- Seals the joint between an instrument box and the camera hung below it, round the cable opening.
- Datum: the camera's vertical axis.
- Above: a flat, painted box floor, 96 mm long, with a 60 mm opening. Another sensor's port begins 51.9 mm from the axis.
- Below: a spun metal cover, with a 62 mm opening and a flat top out to 85.2 mm diameter.
- Four M5 screws on a 74 mm circle, at 0°, 90°, 180° and 270°, pass through steel rings 8 mm across and 2.5 mm long. The rings set the gap and carry the clamp force.
- The camera is taken off for service and refitted.
- Dew, dust and ammonia, 0 to 40 °C.
- Quantity: 100 a year.

The rings fix the gap at 2.5 mm, so only the sheet's thickness sets the squeeze. EPDM 3 mm thick is pressed by 0.5 mm, a sixth. That closes small unevenness in paint and spun metal, and lets the rubber recover when the camera comes off. EPDM also stands ammonia and damp.

It is a flat ring, laser-cut from sheet, with no tool to pay for. The inside is 62 mm, level with the cover's opening, so no rubber hangs into the cable's way. The outside is 96 mm, flush with the box floor's ends and 3.9 mm short of the sensor's port.

Four 8 mm holes fit the steel rings, which hold the gasket in place during assembly. Outside each ring only 42.6 − 41 = 1.6 mm of rubber lies on the cover's flat top. This is the narrowest seal, so the screws must be drawn down evenly.

CAD program (CadQuery, mm):

```python
"""Camera gasket."""

import math
import cadquery as cq

BELL_HOLE = 62
GASKET_D, GASKET_T = 96, 3
MOUNT_R = 37
LIMITER_D = 8


def circle_of(radius, angles):
    return [(radius * math.cos(math.radians(a)), radius * math.sin(math.radians(a))) for a in angles]


MOUNT_SCREWS = circle_of(MOUNT_R, range(0, 360, 90))

result = (
    cq.Workplane("XY")
    .circle(GASKET_D / 2)
    .circle(BELL_HOLE / 2)
    .pushPoints(MOUNT_SCREWS)
    .circle(LIMITER_D / 2)
    .extrude(GASKET_T)
)
```
